- Front cloth of a battery pack that rides on the pelvis frame of a walking exoskeleton.
- Datum: centre of the cloth, x across, y up.
- Side band of the pack: 300 x 236 mm outside, corners of 28 mm radius, sewn to this cloth all round.
- A metal tray inside is glued to it. Four hexagonal posts, 13 mm across flats, reach the tray from the frame at (±45, 0) and (±45, 44). They must bear metal on metal.
- Four cable glands with 17 mm heads seat on the tray from the front at (±100, -84) and (±100, -56).
- Two light straps are sewn to its front.
- 5 a year.

Cloth squeezed in a screwed joint creeps and the screws go slack, so this piece must stay out of every joint. I give all eight places the same 22 mm hole. A post measures 15 mm over its corners and a gland head 17 mm, so both pass through and seat on the tray.

The two glands on each side are 28 mm apart, which leaves 6 mm of cloth between their holes. That is enough, because the tray carries the load and the cloth is glued to it.

The outline is 320 x 256 mm with 38 mm corners, 10 mm beyond the side band all round. The seam needs that edge: 1.5 mm would be about 8.5 mm too little, because stitches so near a cut edge pull out of woven nylon. The side band needs a like edge to be sewn to it, and doesn't have it yet. I ask its designer for 10 mm, turned outward where the band meets this cloth and snipped at the corners so that it lies flat. The material is padded nylon cloth, 2 mm thick, cut flat in one piece.

CAD program (FreeCAD, mm):

```python
"""Pack front."""

import FreeCAD as App
import Part
from FreeCAD import Vector

PIVOT_Z = 36
POSTS = [(x, y) for y in (-4, 40) for x in (-45, 45)]
PACK_W = 300
PACK_H = 236
PACK_R = 28
PACK_Z = 32
CLOTH_T = 2
PACK_POSTS = [(x, y + PIVOT_Z - PACK_Z) for x, y in POSTS]
GLANDS = [(x, y) for x in (100, -100) for y in (-84, -56)]
CLOTH_HOLE = 22
SEAM_EDGE = 10  # beyond the side band, all round

width = PACK_W + 2 * SEAM_EDGE
height = PACK_H + 2 * SEAM_EDGE
cloth = Part.makeBox(width, height, CLOTH_T, Vector(-width / 2, -height / 2, 0))
corners = [e for e in cloth.Edges if e.BoundBox.ZLength > CLOTH_T / 2]
cloth = cloth.makeFillet(PACK_R + SEAM_EDGE, corners)

holes = [
    Part.makeCylinder(CLOTH_HOLE / 2, CLOTH_T + 2, Vector(x, y, -1))
    for x, y in PACK_POSTS + GLANDS
]

result = cloth.cut(holes)
Part.show(result)
```
